- The face with which an air-driven pusher touches packs of food. It must not mark them, and users replace it when worn.
- It mounts on an aluminium plate, 77 wide and 51 mm high. Across the plate's full width, at mid-height, runs a tongue 18.9 high and 6 mm proud.
- One M10 thread at the plate's centre, 18 mm deep from the tongue's face and open behind. Nothing may come out at the back.
- Pushing force 754 N at 6 bar, 1,257 N at 10 bar; up to 40 kg hung on the face, so 392 N downward.
- Contact area at least 65 x 30 mm, with nothing standing out of it.
- Daily washing with mild cleaner.
- Yearly quantity: 500, plus spares.

Packs need a soft, washable face, so the pad is HDPE. At 500 a year a mould wouldn't pay; it is milled from sheet in two set-ups.

It is as wide as the plate, 77 mm, and 38 mm high, with 4 mm corner radii and a 1 mm chamfer round the face so that no edge cuts a pack. At 10 bar the push spreads to about 0.5 MPa.

A groove 19 mm high and 6 mm deep fits the tongue. It takes the hung load on 77 x 6 mm, at 0.85 MPa, and stops the pad turning, so a single screw is enough.

The pad is 19 mm thick. That leaves 13 mm in front of the tongue, room for a countersunk M10 head sunk 0.4 mm below the face, with about 8 mm of plastic under the cone. HDPE creeps under a screw, so the screw should be checked at each service.

CAD program (OpenSCAD, mm):

```openscad
// Pad.

$fn = 96;

TOOL_W = 77;
TONGUE_T = 6;
TONGUE_H = 19;
PAD_T = 19;
PAD_H = 38;
PAD_R = 4;
PAD_EDGE = 1;
PAD_HEAD_D = 20;
PAD_SINK = 0.4;
PAD_HOLE_D = 10.5;

eps = 0.01;

module pad_body() {
    hull()
        for (x = [-1, 1], y = [-1, 1])
            translate([x * (TOOL_W / 2 - PAD_R), y * (PAD_H / 2 - PAD_R), 0]) {
                cylinder(r = PAD_R, h = PAD_T - PAD_EDGE);
                cylinder(r = PAD_R - PAD_EDGE, h = PAD_T);
            }
}

module tongue_slot() {
    translate([-TOOL_W / 2 - eps, -TONGUE_H / 2, -eps])
        cube([TOOL_W + 2 * eps, TONGUE_H, TONGUE_T + eps]);
}

module countersunk_hole() {
    sink_r = PAD_HEAD_D / 2 + PAD_SINK;
    translate([0, 0, -eps])
        cylinder(d = PAD_HOLE_D, h = PAD_T + 2 * eps);
    // 90 degree countersink
    translate([0, 0, PAD_T - sink_r])
        cylinder(r1 = 0, r2 = sink_r + eps, h = sink_r + eps);
}

module pad() {
    rotate([90, 0, 90])
        difference() {
            pad_body();
            tongue_slot();
            countersunk_hole();
        }
}

pad();
```
